The air filter needs a mount on the side of a rotating column. What we have to fix to is the end of a level steel bracket: a flat edge 15 mm high, running from 50 to 105 mm behind the column's axis. Heights count from the middle of that edge.

The filter's own bracket is 132 mm wide and 4 mm thick. It takes two M6 screws, 67 and 183 mm behind the axis and 18 mm up. Filter and valve weigh about 1.5 kg, but someone will tug a hose, so allow 100 N outward at the farther screw. An air receiver's bracket ends 2 mm behind the mounting plane, so nothing should stick out at the back. The quantity is 60 a year.

The filter reaches well past the only edge available, so a flat plate is welded to that edge and carries on behind it. At 150 mm long it backs the whole 132 mm filter bracket. It is 60 mm high and centred on the edge.

A 100 N tug at the far screw acts 78 mm beyond the end of the weld. On a 60 × 6 mm section that is 22 MPa, so 6 mm of S235 is ample.

The thickness also suits the screws. M6 is tapped straight through, and an M6 × 10 screw under the 4 mm bracket ends flush with the back, clear of the receiver. Both threads lie above the 15 mm edge, away from the weld. The plate is laser-cut with 6 mm corners, drilled after welding and coated.

The model, in FreeCAD:

```python
"""Filter plate.

The origin is the middle of its back, 125 mm behind the column's axis and level with the middle of the bracket's edge.
x runs forward, toward the column's axis, y up and z outward, toward the filter.
"""

import FreeCAD as App
import Part
from FreeCAD import Vector

FILTER_PLATE = (150, 60, 6)
FILTER_SCREWS = 58
DOWN = Vector(0, 0, -1)
SIDES = (1, -1)


def make_plate(length, width, thick, holes, radius):
    """A plain rectangle with round corners, about its middle."""
    plate = Part.makeBox(length, width, thick, Vector(-length / 2, -width / 2, 0))
    corners = [e for e in plate.Edges if e.BoundBox.ZLength > thick / 2]
    return plate.makeFillet(radius, corners).cut(holes)


FILTER_PLATE_HOLES = [
    Part.makeCylinder(6 / 2, FILTER_PLATE[2], Vector(side * FILTER_SCREWS, 18, FILTER_PLATE[2]), DOWN)
    for side in SIDES
]

result = make_plate(*FILTER_PLATE, FILTER_PLATE_HOLES, 6)
Part.show(result)
```
